Bottom closure of a battery pack, under its circuit board. z is from the chassis floor, x from the centre line, y from the wall between cells and deck.

- Carrier above: x ±36 from y = -91 to 0; deck x -20 (-21 beyond y = 20.5) to 34, to y = 32. Its 9.8 mm key at x = 2 hangs to z = 3.2 in the deck's end wall. Its side walls hang to z = 3.6 from y = -14 to 0. A pocket in the deck's side, y 3.5 to 12, goes in to x = -17.4 and is open below.
- Board: underside z = 3, joints to 2.2; edges reach x = ±36 between y = -86 and -14.
- Four 2.2 mm pan-head screws pass up at (±29, -6) and (±16.8, -71.7).
- Hanging parts: 4.2 mm screw heads to z = 1.2 at (-1.8, 17.6) and (10, -71.7); a 3 mm peg to 0.2 at (-10.7, 24.3); the carrier's two 2 mm locating pins, through the board, to 1.5 at (-25, -11) and (-25, -68).
- A 6 mm chassis post enters at (2, 25.6), perhaps 2 mm off.
- Deck side wall: inner face x = -19.5, slot y 23.7 to 29.7, lower edge z = 7.2; board edge x = -17.1.
- 53 N downward in shock; V-0; 50,000 yearly.

A shallow tray does this: PC-ABS V0, floor 1.2 mm, walls 1.5 mm. The floor stays 1 mm below the solder joints and 0.3 mm below the locating pins. Four bosses round the screws and four small posts carry the board at z = 3, so shock passes through them to the chassis. The screw heads sit in counterbores, clear of the chassis floor. Windows take the peg and the two hanging heads.

For the post I mould a funnel, 10.6 mm wide at the mouth and 6.5 mm at the throat, which catches it from 2.3 mm off. The side walls drop to z = 3 where the board's edges come through, and to 2.4 under the carrier's hanging walls. Under the deck's pocket the tray's wall steps in to x = -18.9.

A hook holds the deck's side in the wall slot, and a notch over the key keeps the base from backing away from it. The hook's barb catches by 0.75 mm. Bending 1 mm of plastic that far over 6.3 mm strains it about 2.8%, acceptable for one fitting but to be tested.

The window under the barb lets the mould form it without a slide, so a plain open-and-shut tool is enough.

The model, in FreeCAD:

```python
"""Base. Tray under the board; four screws draw base, board and carrier together."""

from math import radians, tan
import FreeCAD as App
import Part
from FreeCAD import Vector

WIDTH, WALL, FLOOR, EDGE_R = 72, 1.5, 1.2, 0.4
DRAFT = 1
SHUT_DRAFT = 3
SIDE = WIDTH / 2
INNER = SIDE - WALL
BOARD_Z, BOARD_T = 3, 1.6
BOARD_TOP = BOARD_Z + BOARD_T
CELL_PITCH, FIRST_CELL_Y = 20.6, -20.2
CELL_Y = [FIRST_CELL_Y - i * CELL_PITCH for i in range(4)]
GAP_Y = [y - CELL_PITCH / 2 for y in CELL_Y[:-1]]
VENT_PITCH = 8.4
LEDGE_Y = (-14, -86)
DECK_X, DECK_L, STEP_X = (-20, 34), 32, 2
PROUD = 1
PROUD_Y = 20.5
POCKET_Y = (3.5, 12)
POCKET_DEPTH = 2.6
POCKET_X = DECK_X[0] + POCKET_DEPTH
SLOT_Y, SLOT_Z = (23.7, 29.7), (7.2, 9.8)
BOARD_PLAY, BASE_END_Y = 0.3, -91
RIM_Z = BOARD_TOP - BOARD_PLAY
BASE_LIP, BASE_LIP_Y, BASE_LIP_Z = 0.6, 0.8, 2.4  # a lip stands out along each side, and past the corner by the deck
CORNER_GAP = 4.5
POST_D = 6
POST_PLAY = 0.5
FUNNEL_D = 10.6
KEY_W = 10
SADDLE_X = 2 * VENT_PITCH
CASE_SCREWS = [(s * x, y) for x, y in ((29, -6), (SADDLE_X, GAP_Y[-1])) for s in (-1, 1)]
BOARD_SCREWS = [(-1.8, 17.6), (10, GAP_Y[-1])]
CLEAR_D = 2.5
COUNTERBORE_D = 4.7
HEAD_Z = 2.1
BOARD_POSTS = [(-5.5, 14), (13, 17), (30.3, 17), (0, -40)]
HOOK_T = 1
HOOK_PLAY = 0.15
HOOK_LEAD = 2
BARB = 0.9
HOOK_X, HOOK_Z = DECK_X[0] - PROUD + WALL + HOOK_PLAY, SLOT_Z[0] + BOARD_PLAY
SCREW_AT = (STEP_X, 25.6)
POWER_X = -10.7
POWER_FACE_Y = 30.9
PEG_Y = -6.6
PEG_D = 3
PEG_AT = (POWER_X, POWER_FACE_Y + PEG_Y)


def lean(height, angle=DRAFT):
    return height * tan(radians(angle))


def rect(xs, ys):
    """A rectangle between two x and two y."""
    return [(x(xs), y(ys)) for x, y in ((min, min), (max, min), (max, max), (min, max))]


def prism(outline, start, end, draft):
    """An outline carried from one height to another, narrowing by its draft."""
    inset = lean(abs(end - start), draft)
    near = [Vector(x, y, start) for x, y in outline]
    far = []
    # outlines run counterclockwise with square corners, so inward is to the left of both edges
    for i, corner in enumerate(near):
        before = (corner - near[i - 1]).normalize()
        after = (near[(i + 1) % len(near)] - corner).normalize()
        inward = Vector(0, 0, 1).cross(before + after)
        far.append(corner + inward * inset + Vector(0, 0, end - start))
    loops = [near, far] + [[near[i - 1], near[i], far[i], far[i - 1]] for i in range(len(near))]
    faces = [Part.Face(Part.makePolygon(loop + loop[:1])) for loop in loops]
    return Part.Solid(Part.Shell(faces))


def base_outline(inset):
    side, left, right, end, front = SIDE - inset, DECK_X[0] + inset, DECK_X[1] - inset, BASE_END_Y + inset, DECK_L - inset
    step, step_y = POCKET_X - WALL + inset, POCKET_Y[1] + inset
    return [(-side, end), (side, end), (side, -inset), (right, -inset), (right, front), (left - PROUD, front), (left - PROUD, PROUD_Y + inset),
            (left, PROUD_Y + inset), (left, step_y), (step, step_y), (step, -inset), (-side, -inset)]


def base_hollow():
    """The tray's inside, and the gaps in its rim for the board's edges, at the corners by the deck, and for the carrier's key."""
    hollow = prism(base_outline(WALL), RIM_Z, FLOOR, DRAFT)
    hollow = hollow.makeFillet(EDGE_R, [e for e in hollow.Edges if e.CenterOfMass.z < FLOOR + 0.01])
    hollow = hollow.fuse(prism(rect((-SIDE - 1, SIDE + 1), LEDGE_Y), RIM_Z, BOARD_Z, SHUT_DRAFT))
    for s in (-1, 1):
        hollow = hollow.fuse(prism(rect((s * (INNER - 1), s * (SIDE + 1)), (LEDGE_Y[0] - 1, 1)), RIM_Z, BASE_LIP_Z, SHUT_DRAFT))
    hollow = hollow.fuse(prism(rect((CORNER_GAP - SIDE, BOARD_PLAY - SIDE), (-CORNER_GAP, 1)), RIM_Z, FLOOR, SHUT_DRAFT))
    hollow = hollow.fuse(prism(rect((SCREW_AT[0] - KEY_W / 2, SCREW_AT[0] + KEY_W / 2), (SCREW_AT[1], DECK_L + 1)), BOARD_Z, RIM_Z, -SHUT_DRAFT))
    return hollow.removeSplitter()


def base_windows():
    """The funnel for the chassis post, and windows under the hook's barb, the power header's peg and the board's screws"""
    throat = (POST_D + POST_PLAY) / 2
    funnel = Part.makeCone(FUNNEL_D / 2, throat, BOARD_Z - 0.5, Vector(*SCREW_AT, 0))
    funnel = funnel.fuse(Part.makeCylinder(throat, 0.5, Vector(*SCREW_AT, BOARD_Z - 0.5)))
    return (
        [funnel, prism(rect((DECK_X[0] - PROUD - 1, HOOK_X), SLOT_Y), HOOK_Z, 0, -SHUT_DRAFT)]
        + cones([PEG_AT], PEG_D / 2 + 0.8, PEG_D / 2 + 0.7, FLOOR)
        + cones(BOARD_SCREWS, COUNTERBORE_D / 2 + 0.1, COUNTERBORE_D / 2, FLOOR)
    )


def base_hook():
    """Catches in the slot of the deck's outer wall."""
    foot, top = HOOK_X + lean(HOOK_Z, SHUT_DRAFT), HOOK_Z + HOOK_LEAD
    profile = [(foot, 0), (foot + HOOK_T, 0), (HOOK_X + HOOK_T - 0.1, top), (HOOK_X + 0.1, top),
               (HOOK_X - BARB, HOOK_Z + 0.4), (HOOK_X - BARB, HOOK_Z), (HOOK_X, HOOK_Z), (foot, 0)]
    hook = Part.Face(Part.makePolygon([Vector(x, 0, z) for x, z in profile])).extrude(Vector(0, DECK_L, 0))
    return hook.common(prism(rect((-SIDE, 0), (SLOT_Y[0] + 0.3, SLOT_Y[1] - 0.3)), 0, top, DRAFT))


def cones(points, bottom_r, top_r, height, z=0):
    """Equal upright cones standing at one height."""
    return [Part.makeCone(bottom_r, top_r, height, Vector(x, y, z)) for x, y in points]


base = prism(base_outline(0), BASE_LIP_Z, 0, DRAFT).fuse(prism(base_outline(0), BASE_LIP_Z, RIM_Z, DRAFT))
for s in (-1, 1):
    base = base.fuse(prism(rect((s * (SIDE - BASE_LIP), s * (SIDE + BASE_LIP)), (BASE_END_Y, BASE_LIP_Y)), BASE_LIP_Z, 0, DRAFT))
base = base.removeSplitter()
base = base.cut(base_hollow())
base = base.fuse(cones([SCREW_AT], FUNNEL_D / 2 + 0.5, POST_D / 2 + WALL, BOARD_Z - FLOOR, FLOOR))
for window in base_windows():
    base = base.cut(window)
base = base.fuse(base_hook()).removeSplitter()
# bosses and posts under the board
base = base.fuse(cones(BOARD_POSTS, 0.9, 0.8, BOARD_Z - FLOOR, FLOOR))
base = base.fuse(cones(CASE_SCREWS, COUNTERBORE_D / 2 + 1.2, COUNTERBORE_D / 2 + 1.1, BOARD_Z))
base = base.cut(cones(CASE_SCREWS, COUNTERBORE_D / 2 + 0.05, COUNTERBORE_D / 2, HEAD_Z))
base = base.cut([Part.makeCylinder(CLEAR_D / 2, BOARD_Z, Vector(x, y, 0)) for x, y in CASE_SCREWS])

result = base.removeSplitter()
Part.show(result)
```
